A heavy-lift drone needs an 18 x 10 inch, three-blade propeller that turns clockwise seen from above.

- It sits on a flat boss, 26 mm across. A 6 mm stud stands 25 mm above the boss and is threaded over its top 14 mm. A flanged lock nut, 14.2 mm across and 9 mm high, clamps the hub.
- Three 4 mm dowels on a 17 mm circle, 120° apart, stand 5 mm out of the boss and drive it with up to 3.1 N m.
- The next propeller's axis is 490 mm away and its disc is the same size.
- Lift: 59 N in steady hover, 100 N at peak. Motor speed is up to 11,600 rpm unloaded, on a full battery.
- Field use, with dust and the odd knock. It is a spare that dealers sell, so the price must be low.
- 900 a year.

Twisted blades at a spare part's price point to moulding, and 900 a year, with spares on top, can carry a tool. Glass-filled nylon is stiff and tolerates knocks.

The blades sweep 457 mm, 33 mm clear of the next disc. Outside the root their angle follows the 254 mm pitch. Toward the hub it flattens, so the root fits a hub 14 mm high. That height leaves 11 mm of stud for the nut.

Thick nylon forms voids as it cools. Nine tapered cores, 11 mm deep, hollow the hub from below, and three of them receive the dowels. Two flutes under each root leave three ribs. The hub has 0.7° of draft either way from its parting line.

Each blade's middle rises about 7 mm from root to tip, so its outward pull works against the bending from lift. With a 2 mm fillet at the hub, I estimate 30 MPa there at 100 N, still to be tested.

CAD program (FreeCAD, mm):

```python
"""Clockwise propeller."""

import math
import FreeCAD as App
import Part
from FreeCAD import Vector

DOWEL_CIRCLE = 17
LEAD_IN = 0.4
PROP_D, PROP_PITCH, BLADES, CAMBER = 457, 254, 3, 0.035
HUB_D, HUB_H, HUB_BORE, HUB_DRAFT, ROOT_FILLET = 28, 14, 6.1, 0.7, 2
HUB_PARTING, CORES, CORE_D, CORE_DEPTH = 6, 9, 4.15, 11  # a web lies on each blade's centre line
FLUTE_W, FLUTE_DRAFT, FLUTE_PARTS, FLUTE_SKIN = 3.4, 2, (0.3, 0.63), (3.4, 3.6, 4, 6.5)
ROOT_TWIST = {7: 4, 16: 10, 26: 20, 41: 29, 60: 31}
BLADE = [(7, 10, -10, 6.8, 9.2, 2.6), (16, 10.5, -10.5, 7.8, 9.2, 2.4), (26, 12, -12, 10.7, 8, 1.8), (41, 14.5, -15, 14, 6, 1.2), (60, 17, -18, 15.5, 4.6, 0.9),
         (80, 19, -17.5, 15.5, 4, 0.9), (100, 20, -16, 15.5, 3.5, 0.9), (120, 20.5, -14, 15.5, 3.1, 0.9), (140, 20, -12, 15.5, 2.8, 0.9), (160, 18.5, -10.5, 15.5, 2.5, 0.9),
         (180, 16, -9, 15.3, 2.2, 0.9), (198, 12.5, -8, 15.1, 2, 0.9), (214, 9.5, -7.5, 14.8, 1.7, 0.9), (PROP_D / 2, 6.5, -7, 14.5, 1.4, 0.9)]
SECTION_ANGLES = (0, 15, 45, 75, 105, 135, 165)  # a section's points crowd toward its edges, as those of a circle seen edge-on
ORIGIN, Z_AXIS = Vector(0, 0, 0), Vector(0, 0, 1)


def polar(angle, along, across=0):
    """The point that lies along a ray at that angle, and across it to the left."""
    c, s = math.cos(math.radians(angle)), math.sin(math.radians(angle))
    return along * c - across * s, along * s + across * c


def polar_copies(shape, count, start=0):
    """Copies of a shape, evenly spaced about Z."""
    return [shape.rotated(ORIGIN, Z_AXIS, start + i * 360 / count) for i in range(count)]


def half_section(points):
    """A profile of (radius, z) points, ready to revolve about Z."""
    corners = [Vector(r, 0, z) for r, z in points]
    return Part.Face(Part.makePolygon(corners + corners[:1]))


def blade_point(row, part, side):
    """A point of a blade's section, that part of the chord behind the leading edge; side 1 above, -1 below, 0 on the camber line."""
    radius, lead, trail, rise, thick, edge = row
    twist = math.radians(ROOT_TWIST[radius]) if radius in ROOT_TWIST else math.atan(PROP_PITCH / (2 * math.pi * radius))
    back = (lead - trail) * part
    half = (edge + (thick - edge) * 2.6 * math.sqrt(max(part, 0)) * (1 - part)) / 2 / math.cos(twist)
    return Vector(radius, lead - back, rise - back * math.tan(twist) + 4 * CAMBER * back * (1 - part) + side * half)


def blade_section(row):
    """One closed curve, which starts on the blade's back."""
    angles = [float(half + angle) for half in (0, 180) for angle in SECTION_ANGLES]
    angles = angles[3:] + [angle + 360 for angle in angles[:4]]
    points = [blade_point(row, (1 - math.cos(math.radians(a))) / 2, (1 if a % 360 < 180 else -1) if a % 180 else 0) for a in angles[:-1]]
    curve = Part.BSplineCurve()
    curve.interpolate(Points=points, PeriodicFlag=True, Parameters=angles)
    return Part.Wire([curve.toShape()])


def root_flute(side):
    """One of two round-topped flutes under a root, which leave it three ribs that mould without voids. It starts in a core of the hub and runs out by itself."""
    crowns = [blade_point(row, FLUTE_PARTS[side < 0], 1) - Vector(0, 0, skin) for row, skin in zip(BLADE[1:], FLUTE_SKIN)]
    start = Vector(*polar(side * 180 / CORES, DOWEL_CIRCLE / 2), crowns[0].z)
    y, z = polar(FLUTE_DRAFT, FLUTE_W / 2)
    foot = y + (HUB_H + z) * math.tan(math.radians(FLUTE_DRAFT))
    sections = []
    for crown in (start, *crowns):
        centre = crown - Vector(0, 0, FLUTE_W / 2)
        right, left = centre + Vector(0, y, z), centre + Vector(0, -y, z)
        arc = Part.Arc(right, crown, left).toShape()
        sides = Part.makePolygon([left, centre + Vector(0, -foot, -HUB_H), centre + Vector(0, foot, -HUB_H), right])
        sections.append(Part.Wire([arc, *sides.Edges]))
    return Part.makeLoft(sections, True, False, False, 8)


def make_anticlockwise_propeller():
    """Each moulding is balanced to G6.3 by scraping the blades' undersides"""
    lean = math.tan(math.radians(HUB_DRAFT))
    rim, bore = HUB_D / 2, HUB_BORE / 2
    blade = Part.makeLoft([blade_section(row) for row in BLADE], True, False, False, 8)
    hub = half_section([(0, 0), (rim - HUB_PARTING * lean, 0), (rim, HUB_PARTING), (rim - (HUB_H - HUB_PARTING) * lean, HUB_H), (0, HUB_H)]).revolve(ORIGIN, Z_AXIS, 360)

    prop = hub.rotated(ORIGIN, Z_AXIS, 180 / BLADES).multiFuse(polar_copies(blade, BLADES))
    roots = [e for e in prop.Edges if isinstance(e.Curve, Part.BSplineCurve) and all(abs(math.hypot(p.x, p.y) - rim) < 0.3 for p in e.discretize(3))]
    prop = prop.makeFillet(ROOT_FILLET, roots)
    prop = prop.cut(half_section([(0, 0), (bore + LEAD_IN, 0), (bore + 0.1, LEAD_IN), (bore, HUB_H), (0, HUB_H)]).revolve(ORIGIN, Z_AXIS, 360))
    core = Part.makeCone(CORE_D / 2 + 0.06, CORE_D / 2 - 0.07, CORE_DEPTH, Vector(DOWEL_CIRCLE / 2, 0, 0))
    prop = prop.cut(polar_copies(core, CORES, 180 / CORES))
    for flute in [root_flute(side) for side in (1, -1)]:
        prop = prop.cut(polar_copies(flute, BLADES))
    return prop


result = make_anticlockwise_propeller().mirror(ORIGIN, Vector(0, 1, 0))
Part.show(result)
```
